A motor hangs on a machine panel through a rubber ring bonded between two metal plates. This plate is the one on the motor's side.
- Motor face: 56.4 square, with a pilot 38.1 across and 1.6 high that must centre the plate.
- Two M4 screws come through the motor's flange on one diagonal, at (23.57, 23.57) and (-23.57, -23.57). They stand 2.2 out of its face.
- On the other diagonal, at the same distance, the panel's own M4 screws may reach through. They must not touch this plate.
- Rubber ring: 54 outside, 42.5 inside, bonded to the face away from the motor.
- Load: 158 N along the axis, both ways, and 1.1 N m about it.
- Indoor air; 5,000 a year.

The part is flat and the number suits a press tool, so I stamp it from 2 mm DC01, tap it and plate it with yellow zinc.

The thickness covers the 1.6 pilot and takes nearly the whole 2.2 of screw. It holds about three M4 threads, so no nuts are needed. The 38.4 bore centres on the pilot with 0.3 of play.

Two corners are left as ears for the screws. The other two are rounded off to a 27.75 radius. The panel's screws stand 33.3 from the axis, so they pass 3.6 clear and no metal bridges the rubber.

Each ear takes 79 N at 6.3 beyond the rubber. There it is 24.5 wide, and the bending stress is 79 x 6.3/(24.5 x 2²/6) = 30 MPa. The worst section lies across the bore, midway between the ears, where 55.5 - 38.4 = 17.1 of width is left. With the rubber pulling evenly all round, each half of it pulls 15.4 from the axis, and the stress is 79 x (33.3 - 15.4)/(17.1 x 2²/6) = 124 MPa. The softest DC01 yields at 140 MPa, so the plate holds, but with little to spare.

The model, in CadQuery:

```python
"""Inner plate."""

import math
import cadquery as cq

MOUNT_PITCH = 47.14
PILOT_D = 38.1
PLATE_W = 55.5
PLATE_T = 2
PLATE_EAR_R = 4
INNER_PLATE_BORE = PILOT_D + 0.3
DAMPER_SCREW_D = 4


def turned(point, angle):
    x, y = point
    c, s = math.cos(math.radians(angle)), math.sin(math.radians(angle))
    return x * c - y * s, x * s + y * c


MOUNTS = [turned((MOUNT_PITCH / 2, MOUNT_PITCH / 2), 90 * k) for k in range(4)]


def plate_blank():
    """A square with two ears; its other two corners are rounded right off."""
    square = cq.Workplane("XY").rect(PLATE_W, PLATE_W).extrude(PLATE_T)
    rounded = square.intersect(
        cq.Workplane("XY")
        .circle(PLATE_W / 2)
        .extrude(PLATE_T)
        .union(
            cq.Workplane("XY")
            .pushPoints([(PLATE_W / 4, PLATE_W / 4), (-PLATE_W / 4, -PLATE_W / 4)])
            .rect(PLATE_W / 2, PLATE_W / 2)
            .extrude(PLATE_T)
        )
    )
    return rounded.edges(">(1,1,0) or <(1,1,0)").fillet(PLATE_EAR_R)


result = (
    plate_blank()
    .faces(">Z")
    .workplane(origin=(0, 0, PLATE_T))
    .hole(INNER_PLATE_BORE)  # centres on the NEMA 23 pilot
    .pushPoints(MOUNTS[::2])
    .hole(DAMPER_SCREW_D)  # M4 on the NEMA 23 square
)
```
